An idle wheel on a toy dog's hind leg needs an axle that turns with the wheel and can't pull out of the leg. Distances are outward from the leg's seam: the leg has a plastic bore of 3.16 mm, widening inward, from −1.2 to 11 mm, with about 6 mm free behind it; the wheel's hub starts at 11.6 mm and has a blind bore of 2.95 mm, 13.3 mm deep and eased over its first 4 mm. A child may push on the tread, 55 mm across and centred 25.8 mm out, with 40 N from any side. Dry rooms; 200,000 a year.

The leg's bore calls for a 3 mm pin, and something must stop it on the inside. At this number, heading wire in one blow is the cheapest way to get pin and head together; turning would cut most of a 5.6 mm bar to chips. So it is C10C, a steel made for heading.

The tread's centre is 14.8 mm beyond the end of the bore, so 40 N bends the pin with 592 N mm. That is 592 / 2.65 = 223 MPa. Sideways it is 40 × 27.5 / 2.65 = 415 MPa, and aslant up to 40 × 31.2 / 2.65 = 471 MPa, which may leave it bent: to be tested.

The head is 5.6 mm across and 1.5 mm thick. Its underside lies at −1.45 mm, which leaves 0.25 mm of play behind the bore. The shank ends at 24.3 mm, 0.6 mm short of the hub's bottom. It is knurled where the hub grips it, and its tip is bevelled.

The part in CadQuery (millimetres):

```python
"""Rear axle."""

import cadquery as cq

LIP = 1.2
FOOT_OUT = 11
WHEEL_Z = FOOT_OUT + 0.6
AXLE_D = 3
AXLE_DEPTH = 12.7
DRIVE_Z = -1
DRIVE_BOSS = (6.6, 11)
AXLE_END = WHEEL_Z + AXLE_DEPTH  # z runs outward from the leg's seam
FRONT_AXLE_START, REAR_AXLE_HEAD = DRIVE_Z - DRIVE_BOSS[1], (5.6, -LIP - 0.25, 1.5)


def axle_profile(front):
    """Radius and height; the knurl in the wheel's hub isn't drawn"""
    r, (head, under, thick) = AXLE_D / 2, REAR_AXLE_HEAD
    start = [(0, FRONT_AXLE_START), (r - 0.3, FRONT_AXLE_START), (r, FRONT_AXLE_START + 0.5)] if front else [(0, under - thick), (head / 2 - 0.3, under - thick), (head / 2, under - thick + 0.3), (head / 2, under), (r, under)]
    return [*start, (r, AXLE_END - 0.5), (r - 0.3, AXLE_END), (0, AXLE_END)]


front = False

result = (
    cq.Workplane("XZ")
    .polyline(axle_profile(front))
    .close()
    .revolve(360, (0, 0, 0), (0, 1, 0))
)
```
